The wheel motor's drum is open on its inboard side. This part closes it, carries one of the two wheel bearings and turns with the drum round a fixed 15 mm axle.

Positions are along the axle from the tyre's mid-plane, inboard positive.
- Drum: mouth at 22.5, bore 116 mm, six M3 threads on a 61.5 mm radius. The 130 mm bore tyre ends here too and needs a side flange.
- Bearing 6002 (15 × 32 × 9): from 20 to 29. Its inner ring slides on the axle and must not be preloaded.
- Shaft seal 15 × 26 × 7, inboard of the bearing.
- Encoder ring 72 × 60 × 2: outboard face at 18.5.
- Screw heads inside reach 18.3 at 42 mm radius; the fixed carrier starts at 40.
- Floor plate, fixed, a little below the axle's height: its edge stands at 29, from 27 mm either side of the axle outward.

The bearing load is about 100 N. Floors may be wet. 400 a year.

Concentricity rules here: the bearing seat must run true to the spigot that centres the cover in the drum. I turn both in one chucking, from 6061 bar, which stays light and takes a press fit.

The spigot is 115.96 mm across and enters the drum by 2.5 mm. A 4 mm flange of 136 mm diameter covers the drum's rim and stands 3 mm up the tyre's side. Six 3.4 mm holes are drilled in a jig. Their screws must have button heads, 1.65 mm high: these end at 28.15, only 0.85 mm from the floor plate.

With bare metal in the joint of flange and drum, water could creep through it into the motor on a wet floor. So before the cover is screwed on, the whole face of the drum's rim gets a thin film of neutral-cure silicone sealant, round the screw holes too. Whenever the motor is opened, the old film is scraped off and a new one laid.

The bearing's outer ring is pressed into a 31.99 mm seat, 8.5 mm deep. Its shoulder touches that ring only; the bore behind is 23 mm, clear of the inner ring.

A boss carries on to 38 mm and holds the seal in a 26 mm bore, leaving 2 mm to the carrier. A recess 72.2 mm across and 0.5 mm deep centres the encoder ring for gluing.

The model, in build123d:

```python
"""Hub cover."""

import math
from build123d import *

CLEAR = {3: 3.4, 4: 4.5, 5: 5.5, 6: 6.6, 8: 9}  # clearance holes
WHEEL_W = 45
RIM_FLANGE_D = 136
BOSS_D = 44
MAGNET_D = 116
BEARING_OD = 32
BEARING_W = 9
HUB_COVER_FROM = 20
HUB_COVER_T = 4
HUB_COVER_END = 38
HUB_SCREW_R = 61.5
HUB_SCREWS = 6
ENCODER_D = 72
ENCODER_RECESS = 0.5


def circle_of(radius, count, start=0):
    return [(radius * math.cos(math.radians(start + 360 * k / count)), radius * math.sin(math.radians(start + 360 * k / count))) for k in range(count)]


def upright(points, z):
    return [Pos(x, y, z) for x, y in points]


def section(points):
    """Half the section of a round piece from (radius, z) corners; a third number rounds that corner."""
    with BuildSketch(Plane.XZ) as half:
        with BuildLine():
            Polyline(*[p[:2] for p in points], close=True)
        make_face()
        for r, z, edge in (p for p in points if len(p) == 3):
            fillet(half.vertices().sort_by_distance((r, z, 0))[0], edge)
    return half.sketch


def pierce(places, d, length=20):
    with Locations(*places):
        Cylinder(d / 2, length, mode=Mode.SUBTRACT)


SEAL_OD = 26  # outer diameter, of the housing's bore
SEAL_W = 7  # width

mouth, seat, pocket, spigot = WHEEL_W / 2, BEARING_OD / 2 - 0.005, HUB_COVER_FROM + BEARING_W, MAGNET_D / 2 - 0.02
back, recess, web = mouth + HUB_COVER_T, HUB_COVER_FROM + ENCODER_RECESS, SEAL_OD / 2 - 1.5
with BuildPart() as cover:  # its flange is bedded in silicone sealant on the drum's rim
    revolve(section([(seat, recess + 0.5), (seat + 0.5, recess), (ENCODER_D / 2 + 0.1, recess), (ENCODER_D / 2 + 0.1, HUB_COVER_FROM), (spigot - 0.5, HUB_COVER_FROM), (spigot, HUB_COVER_FROM + 0.5), (spigot, mouth),
                     (RIM_FLANGE_D / 2, mouth), (RIM_FLANGE_D / 2, back - 0.5), (RIM_FLANGE_D / 2 - 0.5, back), (BOSS_D / 2 + 2, back), (BOSS_D / 2 - 2, back + 4), (BOSS_D / 2 - 2, HUB_COVER_END - 0.5), (BOSS_D / 2 - 2.5, HUB_COVER_END),
                     (SEAL_OD / 2 + 0.4, HUB_COVER_END), (SEAL_OD / 2, HUB_COVER_END - 0.8), (SEAL_OD / 2, HUB_COVER_END - SEAL_W - 0.3), (web, HUB_COVER_END - SEAL_W - 0.3), (web, pocket + 0.5),
                     (seat - 2.5, pocket + 0.5), (seat - 2.5, pocket), (seat, pocket)]), Axis.Z)
    pierce(upright(circle_of(HUB_SCREW_R, HUB_SCREWS), mouth), CLEAR[3])

result = cover.part
```
